Closing the spring motor of a hose reel, this piece keeps a wound steel strip from springing out sideways and keeps rain off it. The motor's case is a round pan with an outside radius of 194.9 mm. Four studs with M6 threads stand inside it, equally spaced at 188.2 mm radius; their shoulders end 3.1 mm beyond the case's rim and carry the cover. The spring's arbor ends 0.5 mm below those shoulders. A socket must still reach fixing bolts 208 mm from the centre, so keep within 200 mm radius. It carries no steady load. Production is 1,500 a year.

A flat plate would leave the 3.1 mm gap above the rim open to rain, so the cover is a shallow pan whose lip hangs over the case. Spinning suits a round part at this volume: DC01 sheet, 1.52 mm, then drilled and powder coated.

The lip's inside radius is 196 mm, which clears the case by 1.1 mm all round. It is 12 mm deep and overlaps the rim by 8.9 mm. Outside it measures 197.5 mm, so the socket gets past.

The inside corner radius is 3.1 mm, about two thicknesses, which spins without thinning much. It fits exactly in the height between rim and shoulders, so the rim meets only the straight lip. Four 7 mm holes take the studs. The 8 mm centre hole holds the blank true on the mandrel; left open, it can let in a little water.

The model, in CadQuery:

```python
"""Cover."""

import cadquery as cq

FRAME_HOLE = 7
CASE_R = 193
COVER_T, COVER_R, COVER_LIP, COVER_CORNER, COVER_HOLE = 1.52, 196, 12, 3.1, 8
STUD_D = 9.525
STUD_R = CASE_R - STUD_D / 2

# A spun pan, whose floor lies on z = 0 inside
cover = (
    cq.Workplane("XY", origin=(0, 0, -COVER_T))
    .circle(COVER_R + COVER_T)
    .extrude(COVER_LIP + COVER_T)
    .edges("<Z")
    .fillet(COVER_CORNER + COVER_T)
    .faces(">Z")
    .shell(-COVER_T)
)

cover = (
    cover.faces(">Z")
    .workplane(origin=(0, 0, 0))
    .hole(COVER_HOLE)
    .faces(">Z")
    .workplane(origin=(0, 0, 0))
    .polarArray(STUD_R, 45, 360, 4)
    .hole(FRAME_HOLE)
)

result = cover
```
